Can you do a cover for open tube ends on a drone? The tubes are aluminium, 10 mm outside and 8 mm inside, sawn square. Four are landing skids and four are camera rail ends, and one cover should suit all: eight per aircraft, 4,000 a year.

Take the tube's end face as datum. The shortest bare length behind it is 9.5 mm, on the rails, where a rubber grommet begins. Beside one end of each rail, the edge of a battery tray stands 7 mm to the side of the tube's axis. On the skids the ground is 10 mm below the axis.

It has to keep dirt out, cover the sawn edge where hands pass, and take knocks from stones. It must stay on through landings and vibration, but come off by hand so that a rail can be drawn out of its grommets for repairs. Sun and dry weather.

A stretchy push-on cap needs no fastener and tolerates a sawn edge. EPDM stands sun and weather, and 4,000 a year suits a simple compression mould.

The bore is 9.7 mm, so the cap is stretched 0.3 mm over the tube and grips it. It reaches 9 mm back, which uses nearly all of the 9.5 mm available on the rails. The wall is about 1.4 mm. The widest point, a small bead level with the tube's end, is 13.4 mm across, so its radius of 6.7 mm still passes the tray's edge at 7 mm.

The closed end is 3 mm thick, since that is where stones and the sawn edge both work on it, and its rim is bevelled. From the bead the outside falls away both ways, so the cap lifts out of the mould. There are no undercuts.

CAD program (build123d, mm):

```python
"""End cap. Pushed over a 10 mm tube, whose end lies at z = 0."""

from build123d import *

SKID_D = 10
CAP_D, CAP_L, CAP_END = 13, 12, 3
PUSH_BORE = SKID_D - 0.3  # the cap is stretched over its tube


def turned(half_section):
    """A solid of revolution about z from (radius, z) points."""
    with BuildPart() as piece:
        with BuildSketch(Plane.XZ):
            Polygon(*half_section, align=None)
        revolve(axis=Axis.Z)
    return piece.part


r, mouth = CAP_D / 2, CAP_END - CAP_L

result = turned([(0, 0), (PUSH_BORE / 2, 0), (PUSH_BORE / 2, mouth), (r - 0.3, mouth), (r - 0.2, -0.5), (r + 0.2, 0), (r, CAP_END - 0.7), (r - 0.7, CAP_END), (0, CAP_END)])
```
